This is the top surface of a cart's lifting deck, which carries 500 kg racks. They rest on two cross beams, 380 mm ahead of and behind the cart's middle.

Ribs are welded underneath: lengthwise at 110 and 337.5 mm either side of the centreline, 8 mm thick, and across at 390, 253.5 and 176 mm ahead of the middle and 176, 258 and 380 mm behind it, 4 mm thick.

Seen from above, the cart is 1,000 × 700 mm. Each end has a flat 300 mm wide, then falls back by 10 degrees to corners of 70 mm radius. Covers of 1.5 mm sheet follow that outline along the sides and tail, and the deck rises inside them with a 3 mm gap. The nose has no cover, and the deck reaches the outline there.

Two people lift the whole deck off by hand, about 35 kg, so it needs handholds that leave the top flat. A cup of 1.5 mm sheet, 190 × 55 mm inside, is welded under each handhold and closes it 16 mm below the top. Weight counts. One per cart, 200 a year.

Since the ribs carry the bending, the plate only has to span between them. At 4 mm it weighs about 21 kg; a 12 mm plate strong enough to do without ribs would weigh three times that, too much for two people.

Its outline is the cart's own, drawn in by 4.5 mm at the sides and tail: 1.5 mm of cover and 3 mm of gap. At the nose it keeps the full outline. It measures 995.5 × 691 mm, with corners of 65.5 mm radius, which keep the gap even round the tail.

The handholds are two windows of 190 × 35 mm, one near each end, so that each person has one. Both lie between the inner lengthwise ribs and clear of the cross ribs, so no rib is cut.

Each window is 20 mm narrower than its cup, on the side toward its end of the cart, so 20 mm of plate overhangs the cup there and fingers hook under it. A window as large as the cup, 55 mm wide, would leave them sheer walls and no edge to lift by.

The overhang needs room for fingers beneath it. A cup that closes 16 mm below the top leaves only 12 mm below the plate, too little to lift the deck safely, so the cups' designer is asked to make them 25 mm deep below the plate, which is 29 mm below the top.

S355 plate is laser cut, which makes outline and windows in one go without a tool. Edges that hands meet are ground before welding and coating.

The model, in build123d:

```python
"""Top plate. It nests inside the covers, and the gap along its sides and tail keeps its width. The origin is the cart's middle, the nose points to -y, and z = 0 is the underside."""

import math
from build123d import *

LENGTH, WIDTH, CORNER = 1000, 700, 70
FACET, SWEEP = 150, 10  # half width of each end's middle facet; angle by which the outer facets fall back
SKIN = 1.5
LIFT_GAP = 3
GRIP_L = 190
GRIP_W = 55  # inside the cup
GRIP_LIP = 20  # plate that overhangs each cup toward its end of the cart, for fingers to hook under
GRIP_R = 6
GRIP_YS = (-327, 427)  # the cups' middles
TOP_T = 4
APRON_IN = SKIN + LIFT_GAP


def both(points):
    """Half an outline and its mirror image about x = 0."""
    return [*points, *[(-p[0], *p[1:]) for p in reversed(points)]]


def crease(inset=0):
    """Where the nose's middle facet ends, on the +x side."""
    return Vector(FACET - inset * math.tan(math.radians(SWEEP / 2)), inset - LENGTH / 2)


def corner(inset=0, side=None):
    """Where the outer facet and the side would meet; the side may have an inset of its own."""
    start, x = crease(inset), WIDTH / 2 - (side or inset)
    return Vector(x, start.Y + (x - start.X) * math.tan(math.radians(SWEEP)))


def xy(point, sx=1, sy=1):
    return sx * point.X, sy * point.Y


def plan(inset, nose):
    """The cart's outline from above, set in by so much at the sides and the tail, and at the nose."""
    half = [xy(crease(nose)), xy(corner(nose, inset)), xy(corner(inset), 1, -1), xy(crease(inset), 1, -1)]
    with BuildSketch() as outline:
        Polygon(*both(half), align=None)
        fillet([v for v in outline.vertices() if abs(v.X) > WIDTH / 4], CORNER - inset)
    return outline.sketch


with BuildPart() as plate:
    extrude(plan(APRON_IN, 0), TOP_T)
    with BuildSketch():
        with Locations(*[(0, y - math.copysign(GRIP_LIP / 2, y)) for y in GRIP_YS]):
            RectangleRounded(GRIP_L, GRIP_W - GRIP_LIP, GRIP_R)
    extrude(amount=TOP_T, mode=Mode.SUBTRACT)

result = plate.part
```
